One of two swinging links that carry an 11 kg generator lid. This one works at the exhaust end.

- Both pivots are 8 mm shoulder screws, 231.25 mm apart.
- At the foot the link turns beside a fixed bracket. The shoulder there is 4 mm long and also holds a 0.4 mm washer.
- The bracket stands on the inboard side and reaches up to 52 mm from the foot pivot within the link's sweep.
- At the head the link turns beside the lid's rail, which passes 4 mm away on the outboard side.
- Swing: 112°, from nearly level, pointing forward, to steeply upright. Inboard of the link the space is free beyond the bracket.
- Two fixed guide pins, one at each end, run in slots in the lid's rails. Their heads let the lid shift 0.5 mm to either side.
- Force along the link: up to 150 N, when someone leans on the shut lid. The open lid shouldn't sway sideways when touched.
- Outdoor air under a cover; 20,000 a year.

Along its length the link hardly works: 150 N on the net section at a hole, (20 - 8.2) × 3 = 35 mm², is 4 MPa. The shape is meant for sideways stiffness. A flat strip of 20 × 3 mm has only 45 mm⁴ about its weak axis. Folding one edge into a flange 16 mm high raises that to about 2,270 mm⁴, fifty times as much, for 66 g more steel.

That holds only where the flange runs. The 58 mm next to the foot pivot stay flat and do nearly all the bending: with the foot held and the head pushed sideways, the whole link is 231³ / (231³ - 173³) = 1.7 times as stiff as the plain strip. Before it bends at all, the play at the foot lets it tip: 0.6 mm between the screw's 13 mm head and the 16 mm washer makes 0.6 / (6.5 + 8) × 231 = 10 mm at the head pivot. So the links alone wouldn't keep the open lid from swaying; the heads of the guide pins hold it there, to 0.5 mm either way. Within that the links never bend, so the flange does nothing against sway. A flat strip would do: it buckles only at π² × 210,000 × 45 / 231² = 1,750 N, against 150 N.

The flange points inboard, because the rail runs 4 mm away on the other side. It starts 58 mm from the foot pivot, so it passes the bracket's 52 mm reach at every angle, and ends 8 mm short of the head pivot's centre.

Three millimetres of thickness plus the 0.4 mm washer leaves 0.6 mm of play on the 4 mm shoulder. The holes are 8.2 mm. Galvanised steel, pierced, blanked and flanged, needs no further finish under the lid.

The part in build123d (millimetres):

```python
"""Exhaust hinge link."""

import math
from build123d import *

LINK_FOOT = (154, 714)
LINK_HEAD = (-76, 738)
LINK_T = 3
LINK_W = 20
LINK_FLANGE = 16
PIVOT_D = 8
LINK_LENGTH = math.dist(LINK_FOOT, LINK_HEAD)
WAYS = {"x": Vector(1, 0, 0), "y": Vector(0, 1, 0), "z": Vector(0, 0, 1)}


def across(axis, at):
    """The sketch plane square to an axis. Its (u, v) are (y, z) across x, (x, z) across y and (x, y) across z."""
    return {"x": Plane.YZ.offset(at), "y": Plane.XZ.offset(-at), "z": Plane.XY.offset(at)}[axis]


def rounded_path(points, radii, closed):
    """Lines through the points, with an arc of each radius in its corner."""
    edges, stops = [], []
    for k, (here, radius) in enumerate(zip(points, radii)):
        if not radius:
            stops.append((here, here))
            continue
        back, on = (points[k - 1] - here).normalized(), (points[(k + 1) % len(points)] - here).normalized()
        half = math.radians(back.get_angle(on)) / 2
        reach = radius / math.tan(half)
        stops.append((here + back * reach, here + (back + on).normalized() * (radius / math.sin(half) - radius), here + on * reach))
    for k, stop in enumerate(stops):
        if len(stop) == 3:
            edges.append(Edge.make_three_point_arc(*stop))
        following = stops[(k + 1) % len(stops)][0]
        if (closed or k + 1 < len(stops)) and (following - stop[-1]).length > 1e-6:
            edges.append(Edge.make_line(stop[-1], following))
    return Wire(edges)


def area_of(corners):
    return sum(a[0] * b[1] - b[0] * a[1] for a, b in zip(corners, [*corners[1:], corners[0]])) / 2


def outline(corners):
    corners = corners if area_of(corners) > 0 else corners[::-1]
    return Face(rounded_path([Vector(c[0], c[1]) for c in corners], [c[2] if len(c) > 2 else 0 for c in corners], True))


def discs(diameter, places=((0, 0),)):
    return [Pos(u, v) * Face(Wire.make_circle(diameter / 2)) for u, v in places]


def slot(width, a, b):
    """A slot between the centres of its round ends."""
    turn = math.degrees(math.atan2(b[1] - a[1], b[0] - a[0]))
    with BuildSketch() as sketch:
        with Locations(((a[0] + b[0]) / 2, (a[1] + b[1]) / 2)):
            SlotCenterToCenter(math.dist(a, b), width, rotation=turn)
    return sketch.face()


def mitre(before, here, after, distance):
    """A corner moved to the left of its path, and whether the path turns left there."""
    a, b = (Vector(q[0] - p[0], q[1] - p[1]).normalized() for p, q in ((before or here, here if before else after), (here if after else before, after or here)))
    shift = Vector(-a.Y - b.Y, a.X + b.X) * (distance / (1 + a.dot(b)))
    return here[0] + shift.X, here[1] + shift.Y, a.cross(b).Z > 0


def folded(thickness, path):
    """The section of bent sheet that lies to the left of a path. The inside radius is one thickness unless a corner gives its own."""
    near, far = [], []
    for k, corner in enumerate(path):
        bend = 0 < k < len(path) - 1
        u, v, left = mitre(path[k - 1] if k else None, corner, path[k + 1] if k + 1 < len(path) else None, thickness)
        inside = corner[2] if len(corner) > 2 else thickness
        near.append((corner[0], corner[1], bend and inside + thickness * left))
        far.append((u, v, bend and inside + thickness * (not left)))
    return outline(near + far[::-1])


def pad(axis, start, end, sketch, mode=Mode.ADD, at=Location()):
    """Extrudes one face or several from start to end along an axis, in the frame at."""
    faces = [at * across(axis, start).location * face for face in (sketch if isinstance(sketch, list) else [sketch])]
    way = (at * Pos(WAYS[axis] * (end - start))).position - at.position
    extrude(faces, way.length, dir=way.normalized(), mode=mode)


def cut(axis, start, end, sketch, at=Location()):
    pad(axis, start, end, sketch, Mode.SUBTRACT, at)


def round_corners(builder, thickness, radius):
    """Rounds the corners of a sheet piece's outline, but for those that a bend runs into."""
    on_curves = {corner for face in builder.faces() if face.geom_type != GeomType.PLANE for corner in face.vertices()}
    fillet([edge for edge in builder.edges() if abs(edge.length - thickness) < 1e-4 and not on_curves & set(edge.vertices())], radius)


side = 1

way, edge = 2 * side - 1, LINK_W / 2
path = [(edge - 1, -way * LINK_T / 2), (edge + 2 * LINK_T, -way * LINK_T / 2), (edge + 2 * LINK_T, way * (LINK_FLANGE - LINK_T / 2))]
with BuildPart() as part:
    pad("z", -LINK_T / 2, LINK_T / 2, slot(LINK_W, (0, 0), (LINK_LENGTH, 0)))
    pad("x", 58, LINK_LENGTH - 8, folded(LINK_T, path[::way]))
    cut("z", -LINK_T, LINK_T, discs(PIVOT_D + 0.2, [(0, 0), (LINK_LENGTH, 0)]))
    round_corners(part, LINK_T, 3)

result = part.part
```
